Hold a 6.8 kg battery pack down in a steel tray under a moving vehicle. Two of these do the job, so 600 a year. Datum is the tray's floor below the pack's middle. The pack is 200 mm across and 84 high, and it stands on two pads of soft closed-cell EPDM foam, one below each strap, 160 x 40 mm and 4 mm thick, that should be squeezed to 3. The tray has 5.5 mm holes 118 mm either side of the middle, in two rows 60 mm fore and aft of it. Carrying handles stick out of both sides of the pack, up to 44 mm fore and aft of the middle. Above the pack 9 mm are free. Jolts lift the pack with up to 200 N, and now and then water gets in. A fitter must be able to free the pack with hand tools.

The foam sets the height: squeezed to 3 mm, it puts the pack's top at 87 mm, and that is where the strap's underside lies. Tightening the foot screws gives the right squeeze without measuring.

It is a hat-shaped strip of 2.5 mm S235, laser cut, bent four times and powder coated. At 25 mm wide it passes the handles with 3.5 mm to spare, and it takes only 2.5 of the 9 mm above the pack. The legs stand 2.5 mm off the pack's sides, so it drops over without force.

Each strap takes 100 N of the jolt, and the squeezed foam pushes up as well: at up to 35 kPa a pad of 6400 mm² gives 224 N, so 324 N in all. Spread over a span of 205 mm that would be 8.3 N m on 26 mm³, about 320 MPa and too much for S235. But the pack's top is flat and stiff, so the strap bows off it and bears on its edges, 3.75 mm from the middle of the legs: 162 N a side make 0.6 N m there, 23 MPa. The feet bear the most. From leg to screw it is 14.25 mm, which makes 2.3 N m on the 20.3 mm³ left beside the hole, about 114 MPa, well inside S235. The feet reach out to 128 mm, with one 5.5 mm hole each and rounded corners.

The model, in build123d:

```python
"""Battery strap. The origin lies on the tray's floor under the strap's own middle, 60 mm fore or aft of the brief's datum."""

from build123d import *

SIDES = (-1, 1)
BATTERY = (200, 233, 84)
STRAP_T = 2.5
STRAP_W = 25
STRAP_SCREW_X = 118
FOAM_T = 3
CUT = Mode.SUBTRACT


def both_hands(half):
    """An outline's points, and their mirror images."""
    return half + [(-u, *rest) for u, *rest in half[::-1]]


def holes(places, d, z0, z1):
    add([Solid.make_cylinder(d / 2, z1 - z0, Plane((x, y, z0))) for x, y in places], mode=CUT)


def folded(points, thickness, radius):
    """The section of a bent sheet, from the corners of its middle line."""
    with BuildSketch(mode=Mode.PRIVATE) as s:
        with BuildLine():
            FilletPolyline(*points, radius=radius + thickness / 2)
        trace(line_width=thickness)
    return s.sketch.clean()


t = STRAP_T
x, top = BATTERY[0] / 2 + 1.5 * t, FOAM_T + BATTERY[2] + t / 2
half = [(STRAP_SCREW_X + 10, t / 2), (x, t / 2), (x, top)]
with BuildPart() as p:
    extrude(Plane.XZ * folded(both_hands(half), t, t), STRAP_W / 2, both=True)
    fillet([e for e in p.edges().filter_by(Axis.Z) if abs(e.center().X) > STRAP_SCREW_X], 4)
    holes([(s * STRAP_SCREW_X, 0) for s in SIDES], 5.5, 0, t)

result = p.part
```
